A drone's camera tilts through 90° on a servo and a small linkage, whose play would make the picture shake. A spring round the camera's pivot must always push the camera upward and so keep the linkage loaded to one side. Positions are from the pivot's axis, with the camera level.

- Pivot boss on the fixed wall: 4.7 mm diameter.
- Room along the axis: 2.9 mm, between the wall and a 6.6 mm flange on the camera.
- Fixed stud: 1.6 mm diameter, 6 mm aft and 3.75 mm up.
- Camera peg: 1.6 mm diameter, 5.2 mm straight up; it turns with the camera.
- Torque: at least 1 N mm with the camera level, at most 3 N mm with it straight down.
- Dry air; 100,000 a year.

The torque may only triple over 90°, so the spring must be soft and well wound before it starts. That calls for a torsion spring of thin wire with several turns.

Stainless wire of 0.3 mm in nearly five turns, at 2.8 mm mean radius with the camera level, gives about 0.85 N mm per radian. Fitted with 90° of preload it pushes with 1.3 N mm at level and 2.7 N mm straight down. The bending stress is then 32 x 2.7 / (π x 0.3³) = 1,020 MPa, about half the strength of such wire.

The program draws the spring's free shape, with the camera's leg turned back by 90° from its place at level: 4.63 turns at 2.95 mm mean radius, from the same length of wire. Made to the shape that it has at level, with its legs already on stud and peg, it would have no preload: nothing at level, where 1 N mm is needed, and only 1.3 N mm straight down.

The free coil is 5.6 mm inside, and 5.3 mm when fitted at level. Wound by another quarter turn it shrinks to about 5.0 mm and still clears the 4.7 mm boss. At a pitch of 0.34 mm the turns barely part, and the coil takes 1.9 mm of the 2.9 mm available.

Two straight legs, 7 and 4.8 mm long, pass stud and peg by about 1 mm, so they cannot slip off.

CAD program (FreeCAD, mm):

```python
"""Tilt spring in its free shape, as it is made. x is up, y ahead, and z runs along the pivot from the fixed wall toward the camera."""

import math

import FreeCAD as App
import Part
from FreeCAD import Vector

SPRING_WIRE = 0.3
SPRING_RADIUS = 2.8  # as fitted with the camera level
SPRING_PITCH = 0.34
SPRING_COILS = 5
SPRING_LEGS = (7, 4.8)
SPRING_PRELOAD = 90  # degrees by which it is wound from its free shape to level
SPRING_PEG = 1.6
SPRING_PEG_Z = 5.2

SPRING_REACH = SPRING_RADIUS + (SPRING_WIRE + SPRING_PEG) / 2  # of peg and stud from the axis, square to their legs
SPRING_TURN = 360 * SPRING_COILS - math.degrees(math.acos(SPRING_REACH / SPRING_PEG_Z))  # as fitted with the camera level


def make_tilt_spring(unwound=0.0):
    """The fixed stud's leg, the coil about z from +x on, and the camera peg's leg. Unwound from level, the same wire makes a wider coil."""
    turn = SPRING_TURN - unwound
    path = Part.makeHelix(SPRING_PITCH, SPRING_PITCH * turn / 360, SPRING_RADIUS * SPRING_TURN / turn)
    first, last = path.Edges[0], path.Edges[-1]
    start, start_dir = first.valueAt(first.FirstParameter), first.tangentAt(first.FirstParameter)
    end, end_dir = last.valueAt(last.LastParameter), last.tangentAt(last.LastParameter)

    profile = Part.Wire(Part.Circle(start, start_dir, SPRING_WIRE / 2).toShape())
    coil = path.makePipeShell([profile], True, True)
    legs = [
        Part.makeCylinder(SPRING_WIRE / 2, SPRING_LEGS[0], start - start_dir * SPRING_LEGS[0], start_dir),
        Part.makeCylinder(SPRING_WIRE / 2, SPRING_LEGS[1], end, end_dir),
    ]
    return legs[0].fuse(coil).fuse(legs[1]).removeSplitter()


result = make_tilt_spring(SPRING_PRELOAD)
Part.show(result)
```
